Six hand levers on the machine change gears, start feeds and lock the quill. This part joins a lever's hub to its knob. The hub offers a spot face 15 mm wide and 2 mm deep, with an M10 hole that goes 18 mm deeper. The knob is 45 mm long and 19 mm wide at its foot, and has an M10 thread 20 mm deep. The hardest work is the quill lock. There the floor of the spot face lies 28 mm from the shaft's axis, and the operator must reach 18 N m with 150 N at the middle of the knob. Expect oily hands and coolant splashes. At 150 machines a year that makes 900 pieces.

18 N m from a 150 N pull needs a reach of 120 mm. The hub gives 28 mm and half the knob 22.5 mm, which leaves about 70 mm. The rod is 72 mm long between its two threads.

Its body is 14 mm thick. That fits the 15 mm spot face and leaves a shoulder round the M10 thread, on which the rod is drawn tight. The threaded ends are 14 and 16 mm long, each 4 mm shorter than its hole, so that hub and knob seat on the shoulders before a thread touches bottom.

The weakest place is the thread's root at the hub, 8.2 mm across. With 150 N at the knob it sees 150 x 94.5 / 53 = 270 N/mm2, which cold-drawn bar still bears.

All surfaces are round, and 900 a year suit a bar lathe. 11SMnPb30 cuts and threads cleanly; chrome keeps off rust.

CAD program (CadQuery, mm):

```python
"""Lever rod."""

import cadquery as cq

RODS = {"Lever rod": 72, "Long lever rod": 150}
name = "Lever rod"

result = (
    cq.Workplane("XY", origin=(0, 0, -14))
    .circle(5).extrude(14)
    .faces("<Z").chamfer(1)
    .union(cq.Workplane("XY").circle(7).extrude(RODS[name]))
    .union(
        cq.Workplane("XY", origin=(0, 0, RODS[name]))
        .circle(5).extrude(16)
        .faces(">Z").chamfer(1)
    )
)
```
